Central body of an RC servo; 100,000 a year. Datum: middle of the servo's underside, z up, y toward the output.
- Motor, y = -9.9: 15 mm can, front face z = 20.7, boss 4.4 x 1.0; two M1.6 screws 10 mm apart; 3.5 mm pinion up to z = 23.4
- Gear pins: 1.5 x 15.8 at y = -0.9, 1.2 x 9.8 at y = -9.9; tops z = 34.0
- First gear, y = -0.9: 15.6 mm across, z = 22.1 to 23.1, dropped in from above
- Second gear, y = -9.9: underside z = 23.5, 6.9 mm hollow up to z = 26.85
- Output gear, y = 9.7: 4.8 mm bore from z = 23.9, thrust face z = 26.9; up to 68 N sideways, at a 6 V stall
- Potentiometer below it: face z = 19.6, pilot 5.0, shaft 3.0, ears' top z = 16.2, two 1.4 x 6 tapping screws 13.6 apart
- Board top z = 3.7
- Covers meet it at z = 2.7 and 23.6; 2 mm screws at x = ±7.2, y = ±17.2
- Lead grommet, +y end: neck 6.4 x 5.2
- Passes a 41 x 20.5 mm opening; dry to humid air

Every shaft refers to this part, so motor seat, pin sockets and output bearing all sit on one 1.1 mm deck in one moulding. Glass-filled PBT keeps the centres in damp air, and injection moulding suits the volume.

- The output turns on a hollow 4.76 mm spigot, bored 3.2 mm for the potentiometer's shaft. At the deck, 68 N x 3.6 mm / 8.4 mm³ gives 29 MPa.
- A turret covers the motor pinion and opens toward the first gear. Its nose holds the short pin 2.6 mm deep and fits inside the second gear. One side is cut flat so that the first gear drops past.
- The centre pin goes 3.85 mm deep, into the boss that also takes a potentiometer screw.
- Eight lips rise 2.7 mm above the upper seam and guide the top cover before it reaches the pins.
- Walls draft 0.5 degrees and widen downward. The long screw holes widen from mid-height toward both ends, so two mould pins can meet there.

CAD program (FreeCAD, mm):

```python
"""Middle case."""

from math import radians, tan
import FreeCAD as App
import Part
from FreeCAD import Vector

OUTPUT_Y = 9.7
LAST_CENTRES = 10.6
FIRST_CENTRES = 9.0
CENTRE_Y = OUTPUT_Y - LAST_CENTRES
MOTOR_Y = CENTRE_Y - FIRST_CENTRES
CASE_W, CASE_L, CASE_R = 18.6, 38.6, 1.5
WALL = 1.1
DRAFT = 0.5
EDGE, INSIDE_R = 0.2, 0.3
BOTTOM_SEAM_Z = 2.7
TOP_SEAM_Z = 23.6
BASE_GROWTH = (TOP_SEAM_Z - BOTTOM_SEAM_Z) * tan(radians(DRAFT))
SCREW_X, SCREW_Y = 7.2, 17.2
POST_R = 2.0
LIP_T, LIP_L, LIP_PLAY, LIP_H = 0.8, 1.6, 0.03, 2.7  # the lips guide the top cover before it meets the gear pins
SIDE_LIP_Y, END_LIP_X = SCREW_Y - POST_R - 1.0, SCREW_X - POST_R - 1.0
DECK_Z, DECK_T = 21.8, 1.1
UNDER_DECK_Z = DECK_Z - DECK_T
WAIST_Z = (BOTTOM_SEAM_Z + TOP_SEAM_Z) / 2  # the screw holes widen from here toward both ends
PAD_D, PAD_Z = 3.6, 22.05
TURRET_D, TURRET_FACE, TURRET_ROOF_Z, TURRET_Z, MOTOR_SEAT_PLAY = 6.4, 0.7, 23.65, 25.2, 0.02
NOSE_D, NOSE_Z, NOSE_GAP = 3.2, 26.8, 0.1  # the first gear drops straight past the nose
SPIGOT_Z, SPIGOT_BORE, SPIGOT_FOOT_D, SPIGOT_FOOT_Z = 26.85, 3.2, 7.0, 23.1  # the spigot's top takes the output's thrust
DECK_RIB_H, RIB_T = 0.6, 1.0
BAY_PLAY, BAY_WALL_Z, BAY_WALL_Y = 0.15, 12.0, -9.0
POT_PAD_D, POT_PAD_H, POT_PLAY, POT_BOSS_D, POT_PILOT_D = 7.4, 1.1, 0.02, 3.2, 1.2
BOARD_RIB_X, BOARD_RIB_Y = 7.0, 9.7
CLEAR_D = 2.3
MESH_1 = (0.3, (9, 0.4, 0.9, 0.4), (51, -0.5, 0.95, 0.4), FIRST_CENTRES, 0.08)  # module, (teeth, shift, addendum, root play) of the motor pinion and of the first gear, centres, backlash
CENTRE_PIN_D, CENTRE_PIN_L, SHORT_PIN_D, SHORT_PIN_L, PIN_TOP_Z = 1.5, 15.8, 1.2, 9.8, 34.0  # needle rollers, never longer than this
PIN_PRESS = 0.01
HUB_BORE = 4.8
SPIGOT_PLAY = 0.04
SPIGOT_D = HUB_BORE - SPIGOT_PLAY
MOTOR_D = 15.0
MOTOR_L = 17.0
MOTOR_BOSS_D = 4.4
MOTOR_SCREW_PITCH = 10.0
MOTOR_CLEAR_D = 1.8
POT_H = 4.9
POT_BUSH_D = 5.0
POT_EAR_T = 1.5
POT_SCREW_PITCH = 13.6
POT_Z = UNDER_DECK_Z - POT_PAD_H
POT_SCREW_YS = [OUTPUT_Y + side * POT_SCREW_PITCH / 2 for side in (-1, 1)]
POT_SCREW_L = 6
BOARD_T = 1.0
BOARD_Z = UNDER_DECK_Z - MOTOR_L - BOARD_T
GROMMET_W = 6.0
GROMMET_H = 4.8
GROMMET_ANGLE = 87
END_WALL_Y = CASE_L / 2 + BASE_GROWTH
MODULE, PINION, WHEEL, CENTRES, BACKLASH = range(5)
UP, DOWN = Vector(0, 0, 1), Vector(0, 0, -1)
CORNERS = [(sx * SCREW_X, sy * SCREW_Y) for sx in (1, -1) for sy in (1, -1)]


def frustum(z0, z1, rect0, rect1):
    """A flat-sided solid between two rectangles (x min, x max, y min, y max) at z0 and z1."""
    if z1 < z0:
        z0, z1, rect0, rect1 = z1, z0, rect1, rect0
    ax0, ax1, ay0, ay1 = rect0
    bx0, bx1, by0, by1 = rect1
    wedge = Part.makeWedge(ax0, z0, -ay1, -by1, bx0, ax1, z1, -ay0, -by0, bx1)
    return wedge.rotated(Vector(0, 0, 0), Vector(1, 0, 0), 90)


def sector(x, y, z0, z1, r0, r1, start, angle):
    """A sector of a cone about (x, y), of radius r0 at z0 and r1 at z1."""
    if z1 < z0:
        z0, z1, r0, r1 = z1, z0, r1, r0
    foot = Vector(x, y, z0)
    if r0 == r1:
        solid = Part.makeCylinder(r0, z1 - z0, foot, UP, angle)
    else:
        solid = Part.makeCone(r0, r1, z1 - z0, foot, UP, angle)
    return solid.rotated(foot, UP, start)


def block(w, l, z0, z1, x=0, y=0, r=0, draft=DRAFT):
    """A block about (x, y) that narrows from z0 to z1, its corners rounded if r is not 0."""
    inset = abs(z1 - z0) * tan(radians(draft))

    def rect(half_w, half_l):
        return x - half_w, x + half_w, y - half_l, y + half_l

    if r == 0:
        return frustum(z0, z1, rect(w / 2, l / 2), rect(w / 2 - inset, l / 2 - inset))
    a, b = w / 2 - r, l / 2 - r
    across = frustum(z0, z1, rect(w / 2, b), rect(w / 2 - inset, b))
    along = frustum(z0, z1, rect(a, l / 2), rect(a, l / 2 - inset))
    rounds = [
        sector(x + sx * a, y + sy * b, z0, z1, r, r - inset, 90 * i, 90)
        for i, (sx, sy) in enumerate(((1, 1), (-1, 1), (-1, -1), (1, -1)))
    ]
    return across.fuse([along] + rounds).removeSplitter()


def edges_at(shape, z):
    """The edges that lie at the level z."""
    return [e for e in shape.Edges if abs(e.CenterOfMass.z - z) < 1e-4]


def corner_blocks(radius, z0, z1, draft):
    """Four blocks that fill the corners, each rounded about its case screw."""
    size = 4 * radius
    x, y = SCREW_X + size / 4, SCREW_Y + size / 4
    return [block(size, size, z0, z1, sx * x, sy * y, radius, draft) for sx in (1, -1) for sy in (1, -1)]


def room(inset, z0, z1, closed_z, post_r=POST_R, draft=DRAFT):
    """The inside of a case part, between its walls and screw posts, narrowing from z0 to z1 and rounded at its closed end."""
    posts = corner_blocks(post_r + (z1 - z0) * tan(radians(draft)), z1, z0, draft)
    space = block(CASE_W - 2 * inset, CASE_L - 2 * inset, z0, z1, draft=draft).cut(posts).removeSplitter()
    return space.makeFillet(INSIDE_R, edges_at(space, closed_z))


def tip_radius(mesh, member):
    count, shift, addendum, _ = mesh[member]
    return mesh[MODULE] * (count / 2 + addendum + shift)


def lead_in(diameter, y, z, run, size=0.15):
    """A cone that chamfers a hole's mouth at z, the hole running along run."""
    return Part.makeCone(diameter / 2 + size, diameter / 2, size, Vector(0, y, z), run)


inside = room(WALL - BASE_GROWTH, BOTTOM_SEAM_Z, UNDER_DECK_Z, UNDER_DECK_Z)
tray = room(WALL + LIP_PLAY, DECK_Z, TOP_SEAM_Z, DECK_Z, draft=0)
bay_r, ear_z = MOTOR_D / 2 + BAY_PLAY, POT_Z - POT_H + POT_EAR_T
inner_x, inner_y = CASE_W / 2 - WALL - LIP_PLAY, CASE_L / 2 - WALL - LIP_PLAY

# Shell, open below, with the deck sunk inside its top rim
part = block(CASE_W + 2 * BASE_GROWTH, CASE_L + 2 * BASE_GROWTH, BOTTOM_SEAM_Z, TOP_SEAM_Z, r=CASE_R + BASE_GROWTH)
part = part.makeChamfer(0.1, edges_at(part, TOP_SEAM_Z))
part = part.cut(inside).cut(tray)

# Two lips at each corner locate the top cover; under the seam their feet join the screw posts
for z, lip_l, top_z, taper in ((DECK_Z, 2 * LIP_L, TOP_SEAM_Z, 0), (TOP_SEAM_Z, LIP_L, TOP_SEAM_Z + LIP_H, DRAFT)):
    lips = []
    for sx in (1, -1):
        for sy in (1, -1):
            x, y = sx * (inner_x - LIP_T / 2), sy * (SIDE_LIP_Y + (lip_l - LIP_L) / 2)
            lips.append(block(LIP_T, lip_l, z, top_z, x, y, draft=taper))
            x, y = sx * (END_LIP_X + (lip_l - LIP_L) / 2), sy * (inner_y - LIP_T / 2)
            lips.append(block(lip_l, LIP_T, z, top_z, x, y, draft=taper))
    part = part.fuse(lips).removeSplitter()
part = part.makeChamfer(EDGE, edges_at(part, TOP_SEAM_Z + LIP_H))

# Hollow spigot that carries the output gear; its foot is braced by a rib and relieved for the first gear
foot_h = SPIGOT_FOOT_Z - DECK_Z
foot = Part.makeCylinder(SPIGOT_FOOT_D / 2, foot_h, Vector(0, OUTPUT_Y, DECK_Z))
foot = foot.cut(Part.makeCylinder(LAST_CENTRES - SPIGOT_D / 2 - 0.05, foot_h, Vector(0, CENTRE_Y, DECK_Z)))
rib_w = 2 * inner_x - LIP_T
rib = Part.makeBox(rib_w, RIB_T, DECK_RIB_H, Vector(-rib_w / 2, OUTPUT_Y - RIB_T / 2, DECK_Z))
spigot = Part.makeCylinder(SPIGOT_D / 2, SPIGOT_Z - DECK_Z, Vector(0, OUTPUT_Y, DECK_Z))
spigot = spigot.makeChamfer(EDGE, edges_at(spigot, SPIGOT_Z))
part = part.fuse([foot, rib, spigot]).removeSplitter()

# Turret over the motor pinion, open toward the first gear; its nose carries the second gear and its pin
turret_h = TURRET_Z - DECK_Z
turret = Part.makeCone(TURRET_D / 2, TURRET_D / 2 - turret_h * tan(radians(DRAFT)), turret_h, Vector(0, MOTOR_Y, DECK_Z))
turret = turret.common(block(2 * TURRET_D, 2 * TURRET_D, DECK_Z, TURRET_Z, y=MOTOR_Y + TURRET_FACE - TURRET_D))
nose_h = NOSE_Z - TURRET_ROOF_Z
nose = Part.makeCylinder(NOSE_D / 2, nose_h, Vector(0, MOTOR_Y, TURRET_ROOF_Z))
nose_y = CENTRE_Y - tip_radius(MESH_1, WHEEL) - NOSE_GAP
nose = nose.cut(Part.makeBox(NOSE_D, NOSE_D, nose_h, Vector(-NOSE_D / 2, nose_y, TURRET_ROOF_Z)))
part = part.fuse([turret, nose]).removeSplitter()
# The seat of the motor's boss
part = part.cut(Part.makeCylinder((MOTOR_BOSS_D + MOTOR_SEAT_PLAY) / 2, TURRET_ROOF_Z - UNDER_DECK_Z, Vector(0, MOTOR_Y, UNDER_DECK_Z)))
part = part.fuse(Part.makeCylinder(PAD_D / 2, PAD_Z - DECK_Z, Vector(0, CENTRE_Y, DECK_Z))).removeSplitter()

# Curved wall of the motor bay
bay_h = UNDER_DECK_Z - BAY_WALL_Z
inset = bay_h * tan(radians(DRAFT))
bay_top = Vector(0, MOTOR_Y, UNDER_DECK_Z)
bay_wall = Part.makeCone(bay_r + WALL, bay_r + WALL - inset, bay_h, bay_top, DOWN)
bay_wall = bay_wall.cut(Part.makeCone(bay_r, bay_r + inset, bay_h, bay_top, DOWN))
bay_wall = bay_wall.common(block(CASE_L, CASE_L, UNDER_DECK_Z, BAY_WALL_Z, y=BAY_WALL_Y + CASE_L / 2))
part = part.fuse(bay_wall).removeSplitter()

# Pad and two screw bosses for the potentiometer; one runs into the end wall, the other holds the centre pin too
part = part.fuse(Part.makeCylinder(POT_PAD_D / 2, POT_PAD_H, Vector(0, OUTPUT_Y, POT_Z))).removeSplitter()
inset = (UNDER_DECK_Z - ear_z) * tan(radians(DRAFT))
boss_r = POT_BOSS_D / 2
tip_r = boss_r - inset
for screw_y, end_y in zip(POT_SCREW_YS, (MOTOR_Y + bay_r + WALL / 4, CASE_L / 2 - WALL / 2)):
    if end_y > screw_y:
        start, root_ys, tip_ys = 180, (screw_y, end_y), (screw_y, end_y - inset)
    else:
        start, root_ys, tip_ys = 0, (end_y, screw_y), (end_y + inset, screw_y)
    boss = frustum(UNDER_DECK_Z, ear_z, (-boss_r, boss_r) + root_ys, (-tip_r, tip_r) + tip_ys)
    boss = boss.fuse(sector(0, screw_y, UNDER_DECK_Z, ear_z, boss_r, tip_r, start, 180)).removeSplitter()
    part = part.fuse(boss).removeSplitter()

# Ribs that clamp the board on the bottom cover's ledges
rib_l = CASE_W / 2 - WALL / 2 - BOARD_RIB_X
ribs = [block(rib_l, WALL, UNDER_DECK_Z, BOARD_Z + BOARD_T, side * (BOARD_RIB_X + rib_l / 2), BOARD_RIB_Y) for side in (-1, 1)]
part = part.fuse(ribs).removeSplitter()

# Seats and holes
holes = [
    Part.makeCylinder(SPIGOT_BORE / 2, SPIGOT_Z - POT_Z, Vector(0, OUTPUT_Y, POT_Z)),
    Part.makeCylinder((POT_BUSH_D + POT_PLAY) / 2, POT_PAD_H, Vector(0, OUTPUT_Y, POT_Z)),
    lead_in(POT_BUSH_D + POT_PLAY, OUTPUT_Y, POT_Z, UP),
]
for y in POT_SCREW_YS:
    holes.append(Part.makeCylinder(POT_PILOT_D / 2, POT_SCREW_L - POT_EAR_T + 0.5, Vector(0, y, ear_z)))
for y, mouth_z, pin_d, pin_l in ((CENTRE_Y, PAD_Z, CENTRE_PIN_D, CENTRE_PIN_L), (MOTOR_Y, NOSE_Z, SHORT_PIN_D, SHORT_PIN_L)):
    socket_d, floor_z = pin_d - PIN_PRESS, PIN_TOP_Z - pin_l
    holes.append(Part.makeCylinder(socket_d / 2, mouth_z - floor_z, Vector(0, y, floor_z)))
    holes.append(lead_in(socket_d, y, mouth_z, DOWN))
holes.append(lead_in(MOTOR_BOSS_D + MOTOR_SEAT_PLAY, MOTOR_Y, UNDER_DECK_Z, UP))
for side in (-1, 1):
    holes.append(Part.makeCylinder(MOTOR_CLEAR_D / 2, DECK_T, Vector(side * MOTOR_SCREW_PITCH / 2, MOTOR_Y, UNDER_DECK_Z)))
for x, y in CORNERS:
    waist = Vector(x, y, WAIST_Z)
    holes.append(Part.makeCone(CLEAR_D / 2, (CLEAR_D + BASE_GROWTH) / 2, TOP_SEAM_Z - WAIST_Z, waist, UP))
    holes.append(Part.makeCone(CLEAR_D / 2, (CLEAR_D + BASE_GROWTH) / 2, WAIST_Z - BOTTOM_SEAM_Z, waist, DOWN))
for hole in holes:
    part = part.cut(hole)

# Notch for the grommet
top_w = GROMMET_W - 2 * GROMMET_H / tan(radians(GROMMET_ANGLE))
notch = Part.makePolygon([
    Vector(-GROMMET_W / 2, END_WALL_Y, BOTTOM_SEAM_Z),
    Vector(GROMMET_W / 2, END_WALL_Y, BOTTOM_SEAM_Z),
    Vector(top_w / 2, END_WALL_Y, BOTTOM_SEAM_Z + GROMMET_H),
    Vector(-top_w / 2, END_WALL_Y, BOTTOM_SEAM_Z + GROMMET_H),
    Vector(-GROMMET_W / 2, END_WALL_Y, BOTTOM_SEAM_Z),
])
part = part.cut(Part.Face(notch).extrude(Vector(0, -2 * WALL, 0)))

result = part.removeSplitter()
Part.show(result)
```
